The lower half of a robot's torso is a box 150 mm wide and 100 mm deep, and this part closes its front and, turned round, its back; four are needed a year. It stands between a deck at z = 0 and a waist plate at z = 302 mm, and joins two side plates whose inner faces are at x = ±73.1 mm and which take M3 screws 13 mm behind the box's front, at z = 30, 150 and 270 mm; in their top 4 mm these side plates turn inward. It must keep the sides from leaning when a person pulls the torso with 50 N in any direction, and let fingers reach the leads that rise inside.

Stiffness against leaning comes from a sheet that works in shear, so this is a full-height panel of 1.9 mm 5052-H32. It is laser cut and bent twice into a shallow channel.

The two flanges are 24 mm deep overall and lie against the side plates. Each has three 4.2 mm holes for self-clinching M3 nuts, because a loose nut is hard to hold inside the closed box. They end 5 mm below the waist, clear of the side plates' inward bends, while the panel itself runs to full height.

Two 80 mm openings, 87 and 254 mm above the deck, let fingers reach the leads. Beside each one 33 mm of width remains on either side, and the flange stiffens that edge. Two further 3.4 mm holes are spare.

CAD program (OpenSCAD, mm):

```openscad
// Lower face. Here z is measured from the floor, so the deck, the brief's z = 0, lies at z = 610.

$fn = 96;
eps = 0.01;

T = 1.9;  // aluminium sheet
R = 2;    // its inside bend radius
K = T + R;  // from a wall's outside to the end of the bend
PLATE = 3.04;
CLEAR_3 = 3.4;
CLINCH_3 = 4.2;  // holes for self-clinching nuts and standoffs
DECK_TOP = 610;
WAIST_TOP = 915;
COLUMN_W = 150;
COLUMN_D = 100;
COLUMN_FLANGE = 24;
COLUMN_SCREW_Y = 37;
WAIST_UNDER = WAIST_TOP - PLATE;
LOW_HOLES = [697, 864];
LOW_HOLE_D = 80;
LOW_SCREWS = [640, 760, 880];
LOW_SPARE = [[-45, 815], [20, 815]];

COLUMN_IN = COLUMN_W / 2 - T;  // outside of the flanges that the side plates are screwed to
COLUMN_FLAT = COLUMN_IN - K;
FLANGE_ROUND = 2;

// Extrudes a (y, z) profile through the whole width.
module across_x() {
    rotate([90, 0, 90])
        linear_extrude(height = COLUMN_W, center = true)
            children();
}

// Extrudes an (x, z) profile from y toward -y.
module at_y(y, depth) {
    translate([0, y, 0])
        rotate([90, 0, 0])
            linear_extrude(height = depth)
                children();
}

module span(u0, u1, v0, v1) {
    translate([u0, v0])
        square([u1 - u0, v1 - v0]);
}

module holes(points, d) {
    for (p = points)
        translate(p)
            circle(d = d);
}

// The bent sheet seen from above, closed at the back.
module column_section() {
    difference() {
        offset(r = K) span(-COLUMN_FLAT, COLUMN_FLAT, 0, COLUMN_D / 2 - K);
        offset(r = R) span(-COLUMN_FLAT, COLUMN_FLAT, 0, COLUMN_D / 2 - K);
    }
}

// A flange seen from the side, with its free corners rounded.
module flange_outline(z0, z1) {
    y0 = COLUMN_D / 2 - COLUMN_FLANGE;
    hull() {
        for (z = [z0 + FLANGE_ROUND, z1 - FLANGE_ROUND])
            translate([y0 + FLANGE_ROUND, z])
                circle(r = FLANGE_ROUND);
        span(y0 + FLANGE_ROUND, COLUMN_D / 2 + 1, z0, z1);
    }
}

// The two flanges of a front or rear plate, with the web between them.
module column_flanges(z0, z1) {
    intersection() {
        translate([0, 0, z0 - 1])
            linear_extrude(height = z1 - z0 + 2)
                column_section();
        across_x() flange_outline(z0, z1);
    }
}

difference() {
    union() {
        at_y(COLUMN_D / 2, T)
            span(-COLUMN_FLAT, COLUMN_FLAT, DECK_TOP, WAIST_UNDER);
        column_flanges(DECK_TOP, WAIST_UNDER - 5);
    }

    at_y(COLUMN_D / 2 + eps, T + 2 * eps) {
        holes([for (z = LOW_HOLES) [0, z]], LOW_HOLE_D, $fn = 192);
        holes([for (p = LOW_SPARE) [-p[0], p[1]]], CLEAR_3);
    }

    across_x()
        holes([for (z = LOW_SCREWS) [COLUMN_SCREW_Y, z]], CLINCH_3);
}
```
